Fork of a universal joint in a wheel's drive. It joins a 6 mm steel shaft to the joint's cross. Distances run from the joint's middle along that shaft.

- Shaft: ends at 9.3 mm, and has a 2 mm cross hole at 13.5 mm.
- A wheel bearing's inner ring, 7.9 mm outside, bears on the yoke at 18 mm. The yoke may not touch the outer ring.
- Cross: a block 8.8 mm long, with a bush on each side. Each bush is 5.4 mm across, with a 7 mm flange 0.5 mm thick against the block, and reaches 7.5 mm from the middle.
- The opposite fork is 16 mm across, with ears 8 mm wide, and tilts up to 35°.
- Torque: 2.1 N m at most, either way, at up to 28 turns a second.
- Road dirt and water. 320 a year.

At 35° the tips of the opposite ears reach 8 sin 35° + 4 cos 35° = 7.9 mm along my shaft, so I put the fork's throat at 9 mm.

The gap between the ears is 10.2 mm: the block, two flanges and some float. With an outside of 16 mm each ear is 2.9 mm thick. 2.1 N m over 13.1 mm puts about 160 N on each ear, and bending at the throat stays under 80 MPa. Aluminium 6061-T6 carries that and keeps the spinning mass low. The 5.45 mm bores leave 1.3 mm of ear beside them, which is the ear's thinnest place.

I turn the outline and the 6.02 mm shaft bore in one setting, then mill the gap and drill across. A 2 mm spring pin drives the shaft. An 8 mm nose, 1 mm long, touches only the bearing's inner ring. Black anodising finishes it.

The part in OpenSCAD (millimetres):

```openscad
// Yoke.

$fn = 96;

FORK_D = 16;
FORK_THROAT = 9;
YOKE_PIN = 13.5;
YOKE_L = 18;
YOKE_GAP = 10.2;
EAR_R = 4;
YOKE_BORE = 6.02;
EAR_BORE = 5.45;
YOKE = [[FORK_D, YOKE_L - 1.6], [FORK_D - 1, YOKE_L - 1], [8, YOKE_L - 1], [8, YOKE_L]];
eps = 0.01;

// A solid of revolution about z, through [diameter, z] corners.
module turned(points) {
    rotate_extrude()
        polygon([
            [0, points[0][1]],
            for (p = points) [p[0] / 2, p[1]],
            [0, points[len(points) - 1][1]]
        ]);
}

// Two ears on a turned shank: the joint's middle at the origin, its pin along y, the shank toward +z.
module fork(shank, gap, bore) {
    top = shank[len(shank) - 1][1];
    difference() {
        intersection() {
            union() {
                rotate([90, 0, 0])
                    linear_extrude(2 * FORK_D, center = true) {
                        circle(EAR_R);
                        translate([-EAR_R, 0])
                            square([2 * EAR_R, FORK_THROAT + eps]);
                    }
                translate([-FORK_D, -FORK_D, FORK_THROAT])
                    cube([2 * FORK_D, 2 * FORK_D, top - FORK_THROAT + eps]);
            }
            turned(concat([[FORK_D, -FORK_D]], shank));
        }
        translate([-FORK_D, -gap / 2, -FORK_D])
            cube([2 * FORK_D, gap, FORK_D + FORK_THROAT]);
        rotate([90, 0, 0])
            cylinder(d = bore, h = 18, center = true);
    }
}

difference() {
    fork(YOKE, YOKE_GAP, EAR_BORE);
    turned([
        [YOKE_BORE, FORK_THROAT - eps],
        [YOKE_BORE, YOKE_L - 0.3],
        [YOKE_BORE + 0.6, YOKE_L],
        [YOKE_BORE + 0.6, YOKE_L + eps]
    ]);
    translate([0, 0, YOKE_PIN])
        rotate([0, 90, 0])
            cylinder(d = 2, h = 18, center = true);
}
```
